- Needed: 150,000 a year of the cover over a robot's right drive wheel, which also caps its suspension bearings.
- Datum: floor midway between the wheels; right is −x, front −y, mm.
- The chassis meets it at z 37.4, with 2.9 screws at (−111, −75.1), (−136.9, −44), (−126, 28.4).
- Bearings split at that plane: arm journal 27.2 and trunnion 8 at y −54, x −93 and −133; a roller head's 6 mm trunnion at y −26, x −93.
- Tyre: 70 across, 20 wide, centred on x −106, top at z 70. The deck above is at z 73.
- The arm's case, radius 16 about the axle, must stop at z 51 with about 10 N.
- A spring along y at x −123, z 64.8 runs from a lug on the arm, pulls forward with 11.7 N and hooks on at y 22.5 to 25.
- That lug, 6 mm long, stands over the arm's pivot at y −54. With a finger for the switch it spans x −121.5 to −130.5, and it swings 27° rearward as the wheel drops.
- A switch with two 2 mm holes, 6.5 apart, lies on z 55 at (−133.2, −32.8).

There are only 3 mm between tyre and deck, so the roof can't be one flat box. I mould it in ABS with a low roof at z 55 over the arm and a hump to z 72.6 over the tyre. The hump's roof is 1.5 mm thick, which leaves 1.1 mm over the tyre and 0.4 mm under the deck. Most other walls are 2 mm.

The lower edge carries the upper halves of the three bearings, each bored 0.3 mm over its journal. Putting the housing on therefore traps the arm and one end of the roller head. Three 3 mm ears take the screws.

The spring's post is 2.5 mm thick and stands 6.6 mm out from the hump's side. Standing alone, 11.7 N at 9.8 mm would bend it to about 17 MPa. ABS creeps under a constant pull, so I tie the post to the hump and add a gusset.

A small block under the roof stops the arm, with a rib above it. The switch sits on a hollow shelf with two 1.85 mm pegs. A slot in the roof lets the arm's lug swing.

The part in CadQuery (millimetres):

```python
"""Right wheel housing."""

import math
import cadquery as cq

DRAFT = 0.6
SHUT_OFF = 3
ROOT_R = 0.6  # at the roots of ribs and bosses; walls meet with a radius of half their thickness
LARGE_CLEAR = 3.3
MODULE = 0.6
PINION_TEETH = 12
CASE_OUT_R = 16
OUTPUT_TEETH = 42
WHEEL_TRAIN = (24, 30, 36, OUTPUT_TEETH)
ARM_L = sum(MODULE * (PINION_TEETH + z) / 2 for z in WHEEL_TRAIN)
WHEEL_D = 70
CASE_X = 117
ARM_TILT = 2.5
PIVOT_Y, PIVOT_Z = -ARM_L * math.cos(math.radians(ARM_TILT)), WHEEL_D / 2 + ARM_L * math.sin(math.radians(ARM_TILT))
WELL_IN = 94
WELL_STEP_X = 119.5
WELL_OUT = 131.5
WELL_STEP_Y = 23
WELL_REAR = 41.5
WELL_NOSE = -69.7
JOURNAL_R, TRUNNION_D = 13.6, 8
HOUSING_SCREWS, HOUSING_EAR, HOUSING_ROOF, HOUSING_TOP = [(111, -75.1), (136.9, -44), (126, 28.4)], 3, 55, 72.6
SPRING_X, LUG_H, LUG_W, ANCHOR_Y, DROP_SWITCH_AT = 123, 27.6, 6, 26, (133.2, -32.75)
FLOAT_Y = -26
FLOAT_PIN = 6


def sin(degrees):
    return math.sin(math.radians(degrees))


def cos(degrees):
    return math.cos(math.radians(degrees))


def tan(degrees):
    return math.tan(math.radians(degrees))


def block(x0, x1, y0, y1, z0, z1, r=0, draft=DRAFT):
    """A drafted block; up to 3 mm high it needs no draft."""
    base = cq.Workplane("XY", origin=((x0 + x1) / 2, (y0 + y1) / 2, z0))
    if r:
        base = base.placeSketch(cq.Sketch().rect(x1 - x0, y1 - y0).vertices().fillet(r))
    else:
        base = base.rect(x1 - x0, y1 - y0)
    return base.extrude(z1 - z0, taper=draft if abs(z1 - z0) > 3 else 0)


def wedge(x0, x1, y0, y1, z0, z1):
    """An opening of this size at z1, that widens toward z0 so that the mould's halves can shut on its sides."""
    grow = abs(z1 - z0) * tan(SHUT_OFF)
    return block(x0 - grow, x1 + grow, y0 - grow, y1 + grow, z0, z1, draft=SHUT_OFF)


def rods(spots, d, z0, z1):
    return cq.Workplane("XY", origin=(0, 0, z0)).pushPoints(spots).circle(d / 2).extrude(z1 - z0)


def inside_corners(part):
    """The edges at which two faces meet in a sharp inside corner."""
    solid, corners = part.solids().val(), []
    for edge in solid.Edges():
        middle = edge.positionAt(0.5)
        normals = [face.normalAt(middle).normalized() for face in edge.ancestors(solid, "Face").Faces()]
        a, b = normals[0], normals[-1]
        # beside an inside corner, square to its bisector, there is material
        if a.cross(b).Length > sin(40) and solid.isInside(middle + (a - b) * 0.01):
            corners.append(edge)
    return corners


def round_inside(part, r, *features):
    """Fillets the inside corners on these features, or all of them."""
    solids = [solid for shape in features for solid in shape.solids().vals()]
    edges = [edge for edge in inside_corners(part) if not solids or any(solid.isInside(edge.positionAt(0.5), 0.01) for solid in solids)]
    return part.newObject(edges).fillet(r)


def well_outline(grow, nose):
    return [(WELL_IN - grow, nose), (WELL_OUT + grow, nose), (WELL_OUT + grow, WELL_STEP_Y + grow), (WELL_STEP_X + grow, WELL_STEP_Y + grow), (WELL_STEP_X + grow, WELL_REAR + grow), (WELL_IN - grow, WELL_REAR + grow)]


def housing_body(inset):
    """The wheel housing's box and its hump over the tyre."""
    top, z = HOUSING_TOP - inset * 0.75, HOUSING_ROOF - inset
    profile = [(inset * 0.4 - 37, z), (inset * 0.4 - 37, z - 2), (38 - inset * 0.4, z - 2), (38 - inset * 0.4, z), (20 - inset * 0.4, top), (inset * 0.4 - 19, top)]
    hump = block(WELL_IN - 2.2 + inset, CASE_X + 2.6 - inset, -60, 60, PIVOT_Z, top + 1).intersect(
        cq.Workplane("YZ", origin=(80, 0, 0)).polyline(profile).close().extrude(60)
    )
    box = (
        cq.Workplane("XY", origin=(0, 0, PIVOT_Z))
        .polyline(well_outline(2.2 - inset, WELL_NOSE - 2.1 + inset))
        .close()
        .extrude(z - PIVOT_Z, taper=DRAFT)
    )
    return hump.union(box)


SPRING_Z = PIVOT_Z + LUG_H * cos(ARM_TILT) - LUG_W / 2 * sin(ARM_TILT)


def lug_lane():
    """The slot in the roof for the arm's lug, and the open corner ahead of it."""
    lane = block(CASE_X - 0.7, WELL_OUT + 0.1, WELL_NOSE - 1, -37, PIVOT_Z, HOUSING_ROOF, r=2)
    return lane.add(wedge(CASE_X - 0.6, WELL_OUT + 4, WELL_NOSE - 4, PIVOT_Y - 8, PIVOT_Z, HOUSING_ROOF))


def saddles():
    """Bores for the arm's journal and trunnion and the roller's trunnion, half in the chassis and half in the wheel housing."""
    bores = cq.Workplane("XY")
    for y, d, x0, x1 in (
        (PIVOT_Y, 2 * JOURNAL_R, WELL_IN - 3, WELL_IN + 1),
        (PIVOT_Y, TRUNNION_D, WELL_OUT - 1, WELL_OUT + 3),
        (FLOAT_Y, FLOAT_PIN, WELL_IN - 3, WELL_IN + 1),
    ):
        plane = cq.Plane(origin=(x0, y, PIVOT_Z), xDir=(0, 0, -1), normal=(1, 0, 0))
        bores = bores.add(cq.Workplane(plane).circle((d + 0.3) / 2).extrude(x1 - x0))
    return bores


def make_left_wheel_housing():
    x, y = DROP_SWITCH_AT
    housing = (
        housing_body(0)
        .edges(cq.selectors.BoxSelector((WELL_IN, -60, HOUSING_ROOF + 1), (WELL_OUT, 60, HOUSING_TOP + 1)))
        .fillet(3)
    )
    housing = round_inside(housing, 1)
    housing = (
        housing.faces("<X")
        .edges(cq.selectors.BoxSelector((WELL_IN - 5, -80, HOUSING_ROOF - 1), (WELL_IN + 5, 60, HOUSING_TOP + 1)))
        .fillet(3)
    )
    housing = housing.union(housing_body(0).intersect(block(WELL_IN - 3, WELL_IN + 2, WELL_NOSE - 3, PIVOT_Y + JOURNAL_R + 2, PIVOT_Z, HOUSING_ROOF + 1)))  # the arch over the journal keeps its full depth

    for rib in (
        block(CASE_X - 3.6, CASE_X - 1.2, WELL_NOSE - 1, -28, HOUSING_ROOF - 1, HOUSING_ROOF + 12),  # rib along the lug's lane
        block(CASE_X + 1, WELL_OUT + 1, -1, 1, HOUSING_ROOF - 1, HOUSING_ROOF + 5),  # rib over the upper stop
        block(SPRING_X - 1, SPRING_X + 1, ANCHOR_Y - 13, ANCHOR_Y - 2.5, HOUSING_ROOF - 1, SPRING_Z - 4),  # gusset of the spring's post
    ):
        housing = round_inside(housing.union(rib), ROOT_R, rib)
    housing = housing.union(block(CASE_X - 1, SPRING_X + 3, ANCHOR_Y - 3.5, ANCHOR_Y - 1, HOUSING_ROOF - 1, SPRING_Z + 3))  # the spring's post, tied to the hump
    housing = housing.cut(block(SPRING_X - 0.6, SPRING_X + 0.6, ANCHOR_Y - 5, ANCHOR_Y, SPRING_Z + 3, SPRING_Z))  # notch for the spring's hook

    shelf = block(WELL_OUT + 1, x + 5.8, y - 3.5, y + 3.5, PIVOT_Z, HOUSING_ROOF)  # hollow shelf for the drop switch
    hollow = block(WELL_OUT + 2.2, x + 4.2, y - 1.9, y + 1.9, PIVOT_Z, HOUSING_ROOF - 2)
    housing = round_inside(housing.union(shelf).cut(hollow), ROOT_R, shelf, hollow)
    housing = housing.union(rods([(x + u, y) for u in (-3.25, 3.25)], 1.85, HOUSING_ROOF - 1, HOUSING_ROOF + 4))

    for (x, y), (dx, dy) in zip(HOUSING_SCREWS, ((0, 1), (-1, 0), (0, -1))):
        ear = cq.Workplane("XY", origin=(x + dx / 2, y + dy / 2, PIVOT_Z)).slot2D(1 + 2 * 3.4, 2 * 3.4, 90 * abs(dy)).extrude(HOUSING_EAR)
        housing = housing.union(ear)

    cavity = housing_body(2)
    housing = round_inside(housing.cut(cavity), 1, cavity)
    housing = housing.cut(lug_lane())
    housing = housing.union(block(CASE_X + 7, CASE_X + 11, -1, 1, HOUSING_ROOF - 1, WHEEL_D / 2 + CASE_OUT_R + 0.02))  # the arm's upper stop
    housing = housing.cut(saddles())
    return housing.cut(rods(HOUSING_SCREWS, LARGE_CLEAR, PIVOT_Z, PIVOT_Z + HOUSING_EAR))


housing = make_left_wheel_housing().val().mirror("YZ").clean().fix()

result = cq.Workplane(obj=housing)
```
